Job: hold two plates of a light aircraft frame 25 mm apart at the tail, and carry a printed tail bracket between them.
- Each plate is 2.5 mm thick and is fixed with an M3 × 8 screw from outside, on the part's axis.
- The bracket slides on from above before the upper plate is fitted. Its sleeve has a 5.3 mm bore and is 15 mm high. It must hang directly under the upper plate, so its lower end is 10 mm above the lower plate, and it may not slip down.
- Nothing else comes within 4 mm of the axis below the bracket.
- Loads are small: at most the 4.4 N weight of a battery, plus the pull of the screws, which are undone often for repairs.
- Damp, outdoor use.
- Make 600 a year.

I turn this from 6061-T6 bar: light, easy to thread, and anodised against damp.

The body is 5 mm in diameter and 25 mm long, and runs in the bracket's 5.3 mm bore with 0.3 mm of play. A collar of 6.5 mm, 2 mm high, has its top face 10 mm above the lower plate. It catches the rim of the sleeve, and the upper plate then shuts the bracket in. No extra screw or glue is needed. Because of the collar, the bar is turned down on both sides of it.

An M3 × 8 screw through a 2.5 mm plate enters 5.5 mm. That is almost two diameters of thread, enough for repeated use in aluminium. The threads are 8 mm deep at each end, so a screw cannot bottom before it clamps. The 2.5 mm tapping hole runs right through. The end rims are chamfered 0.3 mm.

The model, in CadQuery:

```python
"""Tail standoff."""

import cadquery as cq

PLATE_T = 2.5
EDGE = 0.3  # chamfer on the two end rims
M3 = 3
M3_CORE = 2.5
BAY = 25
STANDOFF_D, THREAD_DEPTH = 5, 8
COLLAR_D, COLLAR_L = 6.5, 2  # holds the tail bracket up under the upper plate
TAIL_FOOT_Z = 12.5

collar = True

part = cq.Workplane("XY").circle(STANDOFF_D / 2).extrude(BAY)
if collar:
    part = part.union(
        cq.Workplane("XY", origin=(0, 0, TAIL_FOOT_Z - PLATE_T))
        .circle(COLLAR_D / 2)
        .extrude(-COLLAR_L)
    )

result = (
    part.faces("<Z or >Z").edges().chamfer(EDGE)
    .faces(">Z").workplane().hole(M3_CORE)
    .faces(">Z").workplane().hole(M3, THREAD_DEPTH)
    .faces("<Z").workplane().hole(M3, THREAD_DEPTH)
)
```
